When a drone's lid is latched, a row of spring contacts joins the satellite antenna on the lid to the aircraft. Your part carries the lower contact block at the right height beside the battery.

Measure from the top of the battery deck (z = 0) and the body's centre. The deck is 1.5 mm aluminium with two 3.3 mm holes at x = 43, y = -7 and y = 9. The bought block is 8 wide, 28 long and 4.5 high, with plungers on top that work at z = 30.5. It is centred at x = 43, y = 1, with its back at z = 23.5. A plug enters its end toward +y, so that end stays open.

Battery, straps and buckle reach out to x = 25. Allow 10 N down from the plungers and 5 N sideways from a lid put on crooked, at every battery change. Quantity: 100 a year.

A small stand with a pocket on top, 100 a year: I print it in ASA, standing on its legs and solid around the screws. The tray reaches up to 4.4 mm past the legs, so its underside is printed on support.

Two round legs of 7 mm stand directly over the deck's holes. Each has a 2.3 mm pilot, 9 mm deep, for a 2.9 x 9.5 thread-forming screw from below, so no nut has to be reached beside the battery. The 5 N sideways bends each leg with 2.5 N x 30.5 mm over 33 mm³, about 2.3 MPa. That is little even across printed layers.

The tray on top is 5 mm high. Its pocket is 2 mm deep with 0.2 mm of play round the block, which is then glued in. The 1.7 mm walls run round three sides; the +y end is left off so that the plug can enter. The 3 mm floor joins the legs and takes the plungers' push.

The model, in build123d:

```python
"""Contact post."""

from functools import cache
from build123d import *

ARM_Z = 247  # arm axes over the ground
WIDE_PILOT = 2.3
PLATE_T = 1.5
CLAMP_H = 12.5
PLATE_HIGH = ARM_Z + CLAMP_H
FRAME_TOP = PLATE_HIGH + PLATE_T
DECK_POST = 20
DECK_Z = FRAME_TOP + DECK_POST
DECK_TOP = DECK_Z + PLATE_T
MAST_X = 43
MAST_Y = 1
CONTACT_W = 8
CONTACT_L = 28
CONTACT_H = 4.5
CONTACT_PIN = 2.5
CONTACT_Z, TRAY_WALL, TRAY_DEPTH, TRAY_H, POST_LEGS, POST_LEG_D = 66, 1.7, 2, 5, 16, 7
LOW = (Align.CENTER, Align.CENTER, Align.MIN)


def block(x, y, z, radius=0):
    """A box between two values on each axis, its edges rounded if asked."""
    with BuildPart() as box:
        with Locations((sum(x) / 2, sum(y) / 2, sum(z) / 2)):
            Box(abs(x[1] - x[0]), abs(y[1] - y[0]), abs(z[1] - z[0]))
        if radius:
            fillet(box.edges(), radius)
    return box.part


def tray():
    """Locates one half of the lid's contacts; the half's back lies on Z = 0, and the socket at its end stays free."""
    w, l = CONTACT_W / 2 + 0.2, CONTACT_L / 2 + 0.2
    with BuildPart() as seat:
        add(block((-w - TRAY_WALL, w + TRAY_WALL), (-l - TRAY_WALL, l), (TRAY_DEPTH - TRAY_H, TRAY_DEPTH)))
        add(block((-w, w), (-l, l), (0, TRAY_DEPTH)), mode=Mode.SUBTRACT)
    return seat.part


PIN_HALF = Pos(MAST_X, MAST_Y, CONTACT_Z - CONTACT_PIN - CONTACT_H)
POST_SCREWS = [(MAST_X, MAST_Y + s * POST_LEGS / 2) for s in (1, -1)]


@cache
def make_contact_post():
    """Stands on the deck beside the battery, and carries the spring contacts. Z = 0 lies on the arm axes, 35.5 mm below the deck's top."""
    z = DECK_TOP - ARM_Z
    with BuildPart() as post:
        add(PIN_HALF * tray())
        with Locations(*[(*point, z) for point in POST_SCREWS]):
            Cylinder(POST_LEG_D / 2, PIN_HALF.position.Z - 1 - z, align=LOW)
            Cylinder(WIDE_PILOT / 2, 9, align=LOW, mode=Mode.SUBTRACT)
    return post.part


result = make_contact_post()
```
